Owners fill a mopping robot's water tank through a round hole, 14 mm across, in its 2 mm thick polycarbonate top, and this plug closes it. The tank slides out under an edge that passes only 1.6 mm above that top. The plug must seal against sloshing and a tank held upside down, about 40 mm of water, and come out with wet fingers, thousands of times. Tap water and a little floor cleaner reach it. One a robot, 300,000 a year.

Thousands of openings rule out a hard plug with a separate seal. I mould the whole plug in silicone, which stays springy and doesn't mind cleaner.

The plug is 14.6 mm across in a 14 mm hole, so it seals by its own squeeze. It is hollow from below, with a 1.9 mm wall that gives way as it goes in; a solid plug would need far more force. It reaches 4 mm down, and the last millimetre tapers to find the hole. Forty millimetres of water push on it with 400 Pa × 154 mm² = 0.06 N, so friction holds it easily.

The edge above leaves 1.6 mm, so the cap is only 1.2 mm thick. It is 18 mm across and rests on the tank's top all round. A flat tab, 6 mm wide, runs out to 17 mm from the centre. Nearly all of it lies flat on the tank, so a fingertip must catch its edge to peel the plug up from one side; with wet fingers this is to be tested.

The part in FreeCAD (millimetres):

```python
"""Filler plug."""

import FreeCAD as App
import Part
from FreeCAD import Vector


def turned(profile):
    """A profile of (radius, z) turned about an upright axis."""
    points = [Vector(r, 0, z) for r, z in profile]
    face = Part.Face(Part.makePolygon(points + points[:1]))
    return face.revolve(Vector(0, 0, 0), Vector(0, 0, 1), 360)


def tab(x0, x1, width, z0, z1):
    """A flat tab along x, rounded about (x1, 0) at its outer end."""
    r = width / 2
    a, b = Vector(x0, -r, z0), Vector(x1, -r, z0)
    c, d = Vector(x1, r, z0), Vector(x0, r, z0)
    outline = Part.Wire([
        Part.LineSegment(a, b).toShape(),
        Part.Arc(b, Vector(x1 + r, 0, z0), c).toShape(),
        Part.LineSegment(c, d).toShape(),
        Part.LineSegment(d, a).toShape(),
    ])
    return Part.Face(outline).extrude(Vector(0, 0, z1 - z0))


plug = turned([(0, 1.2), (9, 1.2), (9, 0), (7.3, 0), (7.3, -3), (6.7, -4), (5.4, -4), (5.4, -0.3), (0, -0.3)])
plug = plug.fuse(tab(8, 14, 6, 0, 1.2)).removeSplitter()

result = plug
Part.show(result)
```
